Between two links of a robot that turn against each other by 175° each way there is a 10 mm gap, and this ring fills it. It stays with the first link, on a fixed steel cylinder 97 mm in diameter that spans the gap. The links are 126 mm across or slightly more.

Under the ring, on the same cylinder, sits a rubber V-ring, 109 mm across and 8.8 mm high when free. Its lip runs on the second link's face and must be pressed by 0.3 mm, so its back needs support at the right height. Outside, the ring has to carry a stretched rubber band 6.5 mm wide, next to the second link. Keep 0.5 mm clear of that link. No loads but knocks; it may touch painted or machined aluminium. There are two per robot, 1,000 a year.

Acetal slides on aluminium without marking it if a knock closes the gap, and it turns cleanly from tube.

The ring is 9.5 mm wide, which leaves the 0.5 mm running gap. The V-ring needs 8.8 − 0.3 = 8.5 mm from back to running face. In a 10 mm gap that calls for 1.5 mm of packing, so the ring has an inner lip 1.5 mm thick. Its bore of 97.2 mm also centres the ring on the cylinder. Beyond the lip the bore opens to 112 mm, 1.5 mm clear of the V-ring all round.

Outside, a 3 mm shoulder of 126 mm diameter meets the first link. The rest steps down to 123 mm for the band, and the shoulder stops the band from creeping that way. The wall under the band is 5.5 mm, stiff enough that the band's tension doesn't pull it out of round.

The part in CadQuery (millimetres):

```python
"""Shoulder seam ring."""

import cadquery as cq

EASY = 0.2
GAP = 0.5
FLANGE = 97
SEAM = 10
LEG = 63
SEAM_RING = 3  # the stiff ring's width beside the band
BACKING, ROOM = 1.5, 112  # V-ring 95 A under the seam rings of J1 and J2
EDGE = 0.3

outside = 2 * LEG
width = SEAM - GAP
bore = FLANGE + EASY

# The stiff ring of a seam, shut in between the two links; it has a step that carries the band, and it backs a V-ring.
ring = (
    cq.Workplane("XZ")
    .polyline([
        (outside / 2, 0),
        (outside / 2, SEAM_RING),
        ((outside - 3) / 2, SEAM_RING),
        ((outside - 3) / 2, width),
        (ROOM / 2, width),
        (ROOM / 2, BACKING),
        (bore / 2, BACKING),
        (bore / 2, 0),
    ])
    .close()
    .revolve(360, (0, 0, 0), (0, 1, 0))
)

# square outside corners get a lead-in chamfer
corners = (
    cq.selectors.RadiusNthSelector(0)
    + cq.selectors.RadiusNthSelector(-1)
    + cq.selectors.StringSyntaxSelector(">Z")
)
result = ring.edges(corners).chamfer(EDGE)
```
